Please design the corner leg of a welded machine cabinet that stands in a wet-wiped bottling hall.

Heights are from the floor. The leg stands on a foot plate whose top is at 84 mm, and carries the deck's underside at 398 mm. Rails 20 mm deep butt against its two inward faces, from 80 to 120 mm and from 348 to 398 mm; those faces lie 60 mm in from the cabinet's outer faces. The rails' outer sides are flush with the leg's. Side skins of 1.2 mm sheet also join it.

An M16 nut, 24 mm across flats and 14.8 mm high, sits in the middle of the foot plate, and its levelling stud rises 44 mm above the plate. The leg must go over both.

The loaded machine weighs 230 kg. On an uneven floor two legs carry it all, so allow 1,130 N each. We need 240 a year.

The rails and the cabinet's corner set a 60 mm square outside, and the nut and stud call for a hollow middle. Square tube gives both with nothing but a saw cut at each end.

The length is 398 − 84 = 314 mm. I take 304 stainless, which stands wet wiping without paint and welds to the rest of the cabinet.

The wall is 1.2 mm. Its section is about 4 × 58.8 × 1.2 = 282 mm², so 1,130 N gives 4 MPa. Strength therefore doesn't set the wall; welding does. At 1.2 mm it matches the skins, so both sides of the seam heat alike. The 57.6 mm inside clears the nut, which is about 28 mm over its corners.

The corners have a 3 mm outside radius. There are no holes: everything that meets the leg is welded to its faces or ends.

The part in CadQuery (millimetres):

```python
"""Leg."""

import cadquery as cq

CABINET_Z, DECK_Z, DECK_T = 80, 400, 2
LEG, TUBE_WALL, TUBE_R = 60, 1.2, 3
FOOT_PLATE_T = 4
FRAME_TOP = DECK_Z - DECK_T


def box_tube(w, h, length, wall=TUBE_WALL, r=TUBE_R):
    """Rectangular tube along x, w wide in y and h high, about the origin."""
    outer = cq.Workplane("XY").box(length, w, h).edges("|X").fillet(r)
    bore = (
        cq.Workplane("XY")
        .box(length, w - 2 * wall, h - 2 * wall)
        .edges("|X")
        .fillet(r - wall)
    )
    return outer.cut(bore)


leg = box_tube(LEG, LEG, FRAME_TOP - CABINET_Z - FOOT_PLATE_T)

result = leg
```
